A cabinet door turns on a concealed 6 x 40 mm steel pin at its top and another at its bottom. Each pin must be held firmly inside the door, yet slide back into it when the door has to come off.

The door is a pan of 1.5 mm steel, 20 mm deep. The pin's axis is 8.5 mm behind the door's outer face and 20 mm in from its side edge. The door's inside can be reached only when it is open. Take 6 kg for the door; its centre of gravity is 272 mm from the axis, and the pins hold it about 620 mm apart. A washer takes the weight.

The same part should serve top and bottom, left door and right. 240 a year.

The load is small: 59 N × 272 / 620 = 26 N sideways on each pin. Position and ease of removal decide the shape.

The pin's axis lies 7 mm behind the inner face of the sheet. A 14 mm square bar with its hole in the centre therefore rests flat on the sheet and puts the pin where it belongs, with nothing to measure. It ends 15.5 mm behind the door's face, inside the 20 mm pan. S235 bar can be welded there and coated with the door.

The block is sawn 20 mm long, which guides the pin over more than three diameters. The 6 mm hole is reamed right through to H7, so a pin of tolerance h8 can be pushed back into the door; one of m6 can be up to 0.012 mm too thick, and would stick. Hole and thread are plugged while the door is coated, since paint in them would stop pin and screw.

An M4 set screw in one face, at mid-height, clamps the pin. The 4 mm wall gives it nearly six threads, and it faces the inside of the cabinet. Since the screw is central, the block works either way up, and so in all four corners.

The model, in OpenSCAD:

```openscad
// Hinge block.

$fn = 96;

PIVOT_D = 6;
SCREW_D = 4;
HINGE_BLOCK = 14;
HINGE_BLOCK_H = 20;
eps = 0.01;

// A set screw holds the pin, so that the door comes off.
module hinge_block() {
    difference() {
        cube([HINGE_BLOCK, HINGE_BLOCK, HINGE_BLOCK_H], center = true);
        cylinder(d = PIVOT_D, h = HINGE_BLOCK_H + 2 * eps, center = true);
        rotate([-90, 0, 0])
            cylinder(d = SCREW_D, h = HINGE_BLOCK / 2 + eps);
    }
}

hinge_block();
```
